- Double-acting piston that turns a toothed sector; it has no rod. Datum: its middle, on its axis; z up, x toward the sector's side.
- Bore 45 mm. End stops are 141 apart and the travel is 33.35.
- Sector: module 1.5, 28-tooth size, nine teeth, 25°, shift -0.5, 14 wide, axis at z 40.5. Its middle tooth meets a gap at x 14.43.
- Each end carries a 45 x 36 x 3 seal and a 4 x 1.5 guide tape.
- Air enters through the stops and must still get past a piston at rest on them.
- A 6 x 3 magnet at x 0 faces the side, for a switch outside the bore.
- Load: 1.27 kN at 8 bar, 2.3 kN at rest; one cycle a second, greased. Low mass softens the stops.
- 600 a year.

The stops and travel fix the length at 141 - 33.35 = 107.65. I turn the piston from 7075-T6, cut the rack in its own top and hard anodise it, so the teeth need no joint.

The rack's pitch line lies 20.25 above the axis. Teeth 1.1 high above that line are 12.9 wide at their tips; a full 1.5 would leave 9.8 on the round piston. Nine gaps match the sector.

To save mass, both ends are hollowed to 30 mm, leaving a 6 mm web in the middle and 3.4 under the tooth roots. The part without teeth is waisted to 35.

The body is 44.6 across and the tapes stand 0.15 proud, so they carry the side load and not the metal. A relieved nose, notched at the top, lets air past at the stops. The magnet's seat is 3.3 deep, level with the web.

CAD program (CadQuery, mm):

```python
"""Piston."""

from math import pi, radians, tan
import cadquery as cq

LENGTH = 152
BORE_Z = 30.5
LEAD_IN = 0.3
SPIGOT_H = 5.5
SHAFT_X, SHAFT_Z = 14.25, 71
SWING = 90
OVERTRAVEL = 1  # degrees past the sector's 90 of swing, so that the gripper it drives closes on the work before the piston meets its stop
MODULE = 1.5
RACK_ANGLE, RACK_BACKLASH = 25, 0.05  # the steeper pressure angle gives flatter flanks, which spare the aluminium rack
RACK_ADDENDUM = 1.1  # stub teeth, 12.9 wide at their tips on the round piston
WHEEL_TEETH, WHEEL_SHIFT, SECTOR_TEETH = 28, -0.5, 9
PITCH_R = MODULE * WHEEL_TEETH / 2
RACK_PITCH = pi * MODULE
RACK_LINE = SHAFT_Z - PITCH_R - WHEEL_SHIFT * MODULE - BORE_Z  # above the piston's axis
TRAVEL_PER_DEGREE = radians(PITCH_R)
RACK_X = SHAFT_X + OVERTRAVEL / 2 * TRAVEL_PER_DEGREE  # middle tooth gap, from the piston's middle
STROKE = round((SWING + OVERTRAVEL) * TRAVEL_PER_DEGREE, 2)
PISTON_L = LENGTH - 2 * SPIGOT_H - STROKE
PISTON_D, CAVITY_D, PISTON_WEB = 44.6, 30, 6
NOSE_D, NOSE_L, NOTCH_Z = 39, 0.8, 13
SEAL_AT = 2.5
SEAL_GROOVE_D = 36
SEAL_GROOVE_W = 3.3
TAPE_AT = 7.3
TAPE_GROOVE_D = 41.9
TAPE_GROOVE_W = 4.2
CROWN_L, WAIST_D, RACK_START, RACK_END = 12.9, 35, -10, 38.5
MAGNET_H = 3
MAGNET_SEAT_D = 6.1
MAGNET_FLOOR = 19


def piston_crown():
    """The outline of a piston's end, as (distance from the end, diameter)."""
    def groove(at, width, d):
        return [(at, PISTON_D), (at, d), (at + width, d), (at + width, PISTON_D)]

    return [(0, NOSE_D), (NOSE_L, NOSE_D), (NOSE_L, PISTON_D - 2 * LEAD_IN), (NOSE_L + LEAD_IN, PISTON_D),
            *groove(SEAL_AT, SEAL_GROOVE_W, SEAL_GROOVE_D), *groove(TAPE_AT, TAPE_GROOVE_W, TAPE_GROOVE_D)]


half, flank = PISTON_L / 2, tan(radians(RACK_ANGLE))
crown = [(half - at, d / 2) for at, d in piston_crown()]
cavity = [(PISTON_WEB / 2, 0), (PISTON_WEB / 2, CAVITY_D / 2), (half, CAVITY_D / 2)]
waist = [(CROWN_L - half, PISTON_D / 2), (CROWN_L - half, WAIST_D / 2), (RACK_START, WAIST_D / 2), (RACK_START, PISTON_D / 2)]
gap, root, tip = (RACK_PITCH / 2 + RACK_BACKLASH) / 2, -1.25 * MODULE, RACK_ADDENDUM

piston = (
    cq.Workplane("XZ")
    .polyline([(-x, r) for x, r in cavity + crown] + waist + list(reversed(cavity + crown)))
    .close()
    .revolve(360, (0, 0, 0), (1, 0, 0))
)

# The rack's top land and tooth gaps
land = (
    cq.Workplane("XZ")
    .moveTo(RACK_START, RACK_LINE + tip)
    .rect(RACK_END - RACK_START, MODULE, centered=False)
    .extrude(PISTON_D / 2, both=True)
)
tooth_gaps = (
    cq.Sketch()
    .rarray(RACK_PITCH, 1, SECTOR_TEETH, 1)
    .polygon([(-gap - root * flank, root), (gap + root * flank, root), (gap + tip * flank, tip),
              (-gap - tip * flank, tip), (-gap - root * flank, root)])
)
gaps = (
    cq.Workplane("XZ", origin=(RACK_X, 0, RACK_LINE))
    .placeSketch(tooth_gaps)
    .extrude(PISTON_D / 2, both=True)
)

# Notches let the air past a nose that rests on its stop, and clock the piston, teeth up, as it is pushed in
notches = (
    cq.Workplane("XZ")
    .pushPoints([(half - NOSE_L, NOTCH_Z), (-half, NOTCH_Z)])
    .rect(NOSE_L, NOSE_D / 2, centered=False)
    .extrude(PISTON_D / 2, both=True)
)

magnet_seat = (
    cq.Workplane("XZ")
    .workplane(offset=MAGNET_FLOOR)
    .circle(MAGNET_SEAT_D / 2)
    .extrude(2 * MAGNET_H)
)

result = piston.cut(land).cut(gaps).cut(notches).cut(magnet_seat)
```
